Fixed pivot for a rocking lever inside an aluminium gripper body.

- The body is 33.6 mm thick, with a 4.98 mm hole straight through both walls and a 6 mm pocket in the middle.
- The lever fills 5.8 mm of that pocket. Its hardened steel bore is 5.05 mm, and it rocks through 49° on grease, 10 million times.
- The lever pushes across the shaft with up to 860 N.
- The shaft must stay put without extra parts and must not stand out of either wide face, since these bolt flat against a machine.
- It goes in from one side, through the lever.
- Indoors, up to 60 °C; 6,000 a year.

Strength is no issue at 5 mm: 860 N in double shear is 860 / (2 × 19.6) = 22 MPa. Wear decides the material. The pin is cut from 420 bar, hardened and ground centreless, then hard chromed so that the lever's steel doesn't gall on it.

The chrome adds 0.01 mm all round and brings the pin to 5.02 mm. One plain diameter then does both jobs: 0.04 mm tight in the body and 0.03 mm free in the lever.

At 31 mm long it ends 1.3 mm below each face and still has 11.7 mm of grip in each wall. A slim chamfer at both ends, 0.8 mm long, leads it into the press fit, and either end can go first.

CAD program (CadQuery, mm):

```python
"""Lever shaft."""

import cadquery as cq

EDGE = 0.3
SHAFT_D = 5
SHAFT_L = 31
SHAFT_LEAD = 0.8

result = (
    cq.Workplane("XZ")
    .polyline(
        [
            (0, -SHAFT_L / 2),
            (SHAFT_D / 2 - EDGE, -SHAFT_L / 2),
            (SHAFT_D / 2, -SHAFT_L / 2 + SHAFT_LEAD),
            (SHAFT_D / 2, SHAFT_L / 2 - SHAFT_LEAD),
            (SHAFT_D / 2 - EDGE, SHAFT_L / 2),
            (0, SHAFT_L / 2),
        ]
    )
    .close()
    .revolve(360, (0, 0, 0), (0, 1, 0))
)
```
